The rod of each platform leg cannot turn, yet the joint above it must twist freely. Design the piece at the rod's end in which the joint's eye turns.

Heights are from the rod's end face. The rod is 32 across, with an M27 × 1.5 thread inside, 19 deep; its end face bears between diameters 28 and 31. The eye has a 12 mm shank and a 26.6 mm flange, whose underside lies at 19 and top at 25; an O-ring in the flange seals in a 27 bore. Under the flange sits a thrust bearing for push, 12 × 26 × 9. A second one for pull, 10 × 24 × 9, bears upward against your part at −16 and is drawn up by a nut. Two bushes, 12 × 14 × 10, guide the shank.

Push peaks at 9,500 N. It must be possible to tighten the piece on the rod. 240 a year.

Both thrust bearings press on one web, so the lock nut can preload them against each other and nothing moves when the load reverses. I turn the piece from C45 and blacken it.

The upper part is 32 across, like the rod, and 25 high. A 27 bore goes down to height 10, where the push bearing sits under the flange; the O-ring seals in the same bore. Below, an M27 × 1.5 thread, 16 long with a relief at its root, screws into the rod. Its end face at −16 carries the pull bearing.

A 14 bore, 26 long, joins the two seats. Each bush is sunk 1.5, clear of the bearings. Push goes from the shoulder into the rod's end: 9,500 / (π/4 × (31² − 28²)) = 68 MPa. A 5 mm hole in the side takes a pin spanner for tightening.

The model, in build123d:

```python
"""Swivel housing."""

import math
from build123d import *

BASE_TOP = 130
SEAT_DEPTH = 0.5
DECK_T = 10
DECK_TOP = 919
CENTRE_X = 30
PAIRS = (60, 180, 300)
BLOCK_H = 40  # from a bearing block's sole to its pivot
LOWER_R, LOWER_SPREAD, LOWER_H = 555, 7.8, BLOCK_H - SEAT_DEPTH  # joint circle, half the angle within a pair, pivot above the base
UPPER_R, UPPER_SPREAD, UPPER_H = 265, 14, BLOCK_H  # the same under the deck
ROD_D = 32
COLLAR_THREAD = 27
THREAD_L = 16
RELIEF = (3, 1.1)
COLLAR_H, COLLAR_DROP = 25, 38
PUSH_BEARING = (12, 26, 11)
THRUST_H = 9
SWIVEL_BORE = 14
EYE_SEAT = 44
SPANNER_HOLE = (5, 4, 5)  # across, deep, above the rod
LEAD_IN = 0.5
DOWN = (Align.CENTER, Align.CENTER, Align.MAX)
FLIP = Rot(180, 0, 0)


def polar(radius, angle, z):
    return Vector(CENTRE_X + radius * math.cos(math.radians(angle)), radius * math.sin(math.radians(angle)), z)


DECK_UNDER = DECK_TOP - DECK_T
LOWER = [polar(LOWER_R, pair + hand * LOWER_SPREAD, BASE_TOP + LOWER_H) for pair in PAIRS for hand in (-1, 1)]
UPPER = [polar(UPPER_R, pair + hand * (60 - UPPER_SPREAD), DECK_UNDER - UPPER_H) for pair in PAIRS for hand in (-1, 1)]
LEG_L = (UPPER[0] - LOWER[0]).length
COLLAR_Z = LEG_L - COLLAR_DROP - COLLAR_H
THRUST_Z = LEG_L - EYE_SEAT - THRUST_H


def hole(d, depth, lead_in=0.0):
    """A hole down from the current places, with a chamfer at its mouth."""
    Cylinder(d / 2, depth, align=DOWN, mode=Mode.SUBTRACT)
    if lead_in:
        Cone(d / 2, d / 2 + lead_in, lead_in, align=DOWN, mode=Mode.SUBTRACT)


def section(points):
    """Half the section of a round piece, from (diameter, height) corners."""
    with BuildSketch(Plane.XZ) as half:
        Polygon(*[(d / 2, z) for d, z in points], align=None)
    return half.sketch


def threaded_end(d, length=THREAD_L, relief=RELIEF):
    """A male thread below z = 0 with its chamfer and relief, as (diameter, height) from the tip."""
    wide, deep = relief
    return [(d - 2 * deep, -length), (d, deep - length), (d, -wide), (d - 2 * deep, -wide), (d - 2 * deep, 0)]


THRUST_ROOM, THRUST_SEAT = PUSH_BEARING[1] + 1, THRUST_Z - COLLAR_Z
COLLAR_OUTSIDE = [*threaded_end(COLLAR_THREAD), (ROD_D, 0), (ROD_D, COLLAR_H - 1.5), (ROD_D - 3, COLLAR_H)]

across, deep, height = SPANNER_HOLE
with BuildPart() as collar:
    revolve(section([(0, -THREAD_L), *COLLAR_OUTSIDE, (0, COLLAR_H)]), Axis.Z)
    with Locations((0, 0, COLLAR_H)):
        hole(THRUST_ROOM, COLLAR_H - THRUST_SEAT, LEAD_IN)
    with Locations(Pos(0, 0, THRUST_SEAT), Pos(0, 0, -THREAD_L) * FLIP):
        hole(SWIVEL_BORE, COLLAR_H, LEAD_IN)
    with Locations(Pos(0, ROD_D / 2, height) * Rot(-90, 0, 0)):
        hole(across, deep)

result = collar.part
```
